Behind a solar module, this housing holds a bypass diode and the positive output cable. Sizes are from the centre of its underside, x toward the cable.

- It sits on 0.8 mm of silicone. Glass to the module's rear plane is 20.4 mm, including a 1.6 mm lid.
- Conductors rise through a 10 mm hole in the glass at the centre.
- Two copper terminals, 32 mm wide and 0.8 mm thick, reach from x = ±1.5 to ±44, with edges folded down 2.2 mm. Each has 3 mm holes at x = ±32, y = ±9. The diode across them stands 4.5 mm high at y = 9.4 and must not go in reversed.
- Cable: 5.8 mm, core 2.4 mm, welded on top at x = 41 with an electrode from below.
- The lid snaps on with a 14 mm wide hook each side, released only with a blade.
- It is filled with potting. 1500 V, 6.3 W, outdoors.
- 1,000,000 a year.

The housing must insulate, resist flame and stand warm copper, so it is moulded in PBT-GF30 V0. The body is 110 x 39 x 17 mm with 1° of draft, and its walls thin from 1.8 mm to about 1.4 mm at the rim.

Ribs and four posts seat the terminals 4.4 mm up, so their folds clear the floor by 0.4 mm. The 2.4 mm posts stand 3.8 mm proud, enough plastic to fill the 3 mm holes and form heads 4.4 mm wide. A coding rib between the terminals rises 1.6 mm above them, where a reversed diode would land. The floor has a 12 mm window for the conductors and a 7 mm hole for the electrode.

A hood carries the cable out, open below for a separate clamp, so its bore needs no side core. Three ring ribs narrow the bore to 4.9 mm to grip the jacket. The hook lugs have their undersides on the parting plane, which also avoids slides. Ribs 0.5 mm from the hooks keep fingers out.

CAD program (CadQuery, mm):

```python
"""Plus box, drawn with its posts already staked; they are moulded 2.4 mm thick and 3.8 mm proud of the terminals."""

from math import radians, tan
import cadquery as cq

BOX_L, BOX_W, BOX_H, BOX_R, BOX_WALL, DRAFT = 110, 39, 17, 4, 1.8, 1
WINDOW = 12
ANVIL_D = 7
ROOT_R = 0.7
SEAT_Z, RIB_X, RIB_T, RIB_L = 4.4, 9, 1.2, 24
CODE_X = -0.5
CODE_L = 5
CODE_H = 5
POST_X, POST_Y, POST_HOLE, HEAD_D, HEAD_H = 32, 9, 3, 4.4, 1
TERMINAL_OUT = 44
TERMINAL_T = 0.8
TERMINAL_TOP = SEAT_Z + TERMINAL_T
DIODE_Y = 9.4
CABLE_D, CORE_D, WELD_L = 5.8, 2.4, 6
CABLE_Z = PARTING_Z = TERMINAL_TOP + CORE_D / 2
WELD_X = TERMINAL_OUT - WELD_L / 2
CLAMP_L = 14
CLAMP_W = 9.8
CLAMP_TOP_W = 7.6
HOOD_L, GRIPS, GRIP_D, GRIP_W, GRIP_PITCH = 12, 3, 4.9, 1.2, 4
HOOD_X, HOOD_W = (BOX_L - BOX_WALL + HOOD_L) / 2, CLAMP_W + 2 * BOX_WALL
CLAMP_X = HOOD_X + (HOOD_L - CLAMP_L) / 2
LUG_L, LUG_OUT, LUG_H = 10, 1, 3
LID_PLAY = 0.2
RIM_LEAD = 0.5
HOOK_W = 14
HOOK_T = 1.2
GUARD_GAP = 0.5
HOOK_Y = BOX_W / 2 + LUG_OUT + LID_PLAY


def box_outline(z, inset=0):
    """The box's drafted outline at a height."""
    inset += (PARTING_Z - z) * tan(radians(DRAFT))
    outline = cq.Sketch().rect(BOX_L - 2 * inset, BOX_W - 2 * inset).vertices().fillet(BOX_R - inset)
    return cq.Workplane(origin=(0, 0, z)).placeSketch(outline)


def box_room(top):
    room = box_outline(BOX_WALL, BOX_WALL).extrude(top - BOX_WALL, taper=-DRAFT)
    return room.faces("<Z").edges().fillet(ROOT_R)


def parting_plane(x, way):
    return cq.Workplane(cq.Plane((x, 0, PARTING_Z), (1, 0, 0), (0, 0, way)))


def outside_rib(length, width):
    """Runs up the box's whole height, drafted both ways from the parting."""
    lower = parting_plane(0, -1).rect(length, width).extrude(PARTING_Z, taper=DRAFT / 2)
    upper = parting_plane(0, 1).rect(length, width).extrude(BOX_H - PARTING_Z, taper=DRAFT / 2)
    return lower.union(upper)


def housing():
    """The box before its hood, cable bore and electrode hole; the diode's cathode lies toward +x."""
    # guards: only a blade gets behind the lid's hooks
    guards = (
        outside_rib(RIB_T, 2 * (HOOK_Y + HOOK_T))
        .translate(((HOOK_W + RIB_T) / 2 + GUARD_GAP, 0, 0))
        .faces(">Z").edges("<X").chamfer(RIM_LEAD)
        .mirror("YZ", union=True)
    )
    # lugs for the lid's hooks
    lugs = (
        cq.Workplane("YZ", origin=(0, BOX_W / 2, PARTING_Z))
        .polyline([(-LUG_OUT, 0), (LUG_OUT, 0), (LUG_OUT, LUG_H / 3), (-LUG_OUT, LUG_H * 4 / 3)])
        .close()
        .extrude(LUG_L / 2, both=True)
        .mirror("XZ", union=True)
    )
    box = (
        box_outline(0).extrude(PARTING_Z, taper=-DRAFT)
        .union(box_outline(PARTING_Z).extrude(BOX_H - PARTING_Z, taper=DRAFT))
        .union(guards)
        .union(lugs)
        .cut(box_room(BOX_H))
    )
    rim = box.faces(">Z").val().innerWires()[0]
    box = box.newObject(rim.Edges()).chamfer(RIM_LEAD)

    # window for the ribbons
    window = cq.Workplane().rect(WINDOW, WINDOW).extrude(BOX_WALL).edges("|Z").fillet(BOX_R / 2)
    box = box.cut(window)

    # seats for the terminals
    floor = cq.Workplane(origin=(0, 0, BOX_WALL))
    seat_h = SEAT_Z - BOX_WALL
    box = box.union(floor.rarray(2 * RIB_X, 1, 2, 1).rect(RIB_T, RIB_L).extrude(seat_h, taper=DRAFT))
    box = box.union(
        cq.Workplane(origin=(0, 0, BOX_WALL))
        .rarray(2 * POST_X, 2 * POST_Y, 2, 2)
        .circle(HEAD_D / 2)
        .extrude(seat_h, taper=DRAFT)
    )

    # coding rib: a reversed diode lands on it
    box = box.union(
        cq.Workplane(origin=(CODE_X, -DIODE_Y, BOX_WALL)).rect(RIB_T, CODE_L).extrude(CODE_H, taper=DRAFT)
    )

    for z, diameter, height in ((SEAT_Z, POST_HOLE, TERMINAL_T), (TERMINAL_TOP, HEAD_D, HEAD_H)):
        box = box.union(
            cq.Workplane(origin=(0, 0, z))
            .rarray(2 * POST_X, 2 * POST_Y, 2, 2)
            .circle(diameter / 2)
            .extrude(height)
        )
    return box


def cable_room():
    """The cable's bore, with ring ribs that squeeze the jacket by 15% to grip and seal it."""
    room = (
        cq.Workplane("YZ", origin=(TERMINAL_OUT, 0, CABLE_Z))
        .circle(CABLE_D / 2)
        .extrude(CLAMP_X + CLAMP_L - TERMINAL_OUT)
    )
    for n in range(GRIPS):
        x = CLAMP_X + (n - (GRIPS - 1) / 2) * GRIP_PITCH
        room = room.cut(
            cq.Workplane("YZ", origin=(x, 0, CABLE_Z))
            .circle(CABLE_D)
            .circle(GRIP_D / 2)
            .extrude(GRIP_W / 2, both=True)
        )
    return room


def clamp_wedge(length):
    return (
        cq.Workplane()
        .rect(length, CLAMP_W)
        .workplane(offset=CABLE_Z)
        .rect(length - 2 * CABLE_Z * tan(radians(DRAFT)), CLAMP_TOP_W)
        .loft(ruled=True)
    )


box = housing()
for way, height in ((-1, PARTING_Z), (1, BOX_WALL)):
    box = box.union(parting_plane(HOOD_X, way).rect(HOOD_L, HOOD_W).extrude(height, taper=DRAFT))
box = box.union(
    cq.Workplane("YZ", origin=(HOOD_X, 0, CABLE_Z))
    .circle(CABLE_D / 2 + BOX_WALL)
    .extrude((HOOD_L - ROOT_R) / 2, both=True)
)
box = box.cut(clamp_wedge(2 * CLAMP_L).translate((CLAMP_X + CLAMP_L / 2, 0, 0)))
box = box.cut(cable_room())
# lets the lower electrode reach the cable's weld
box = box.cut(cq.Workplane(origin=(WELD_X, 0, 0)).circle(ANVIL_D / 2).extrude(BOX_WALL))

result = box
```
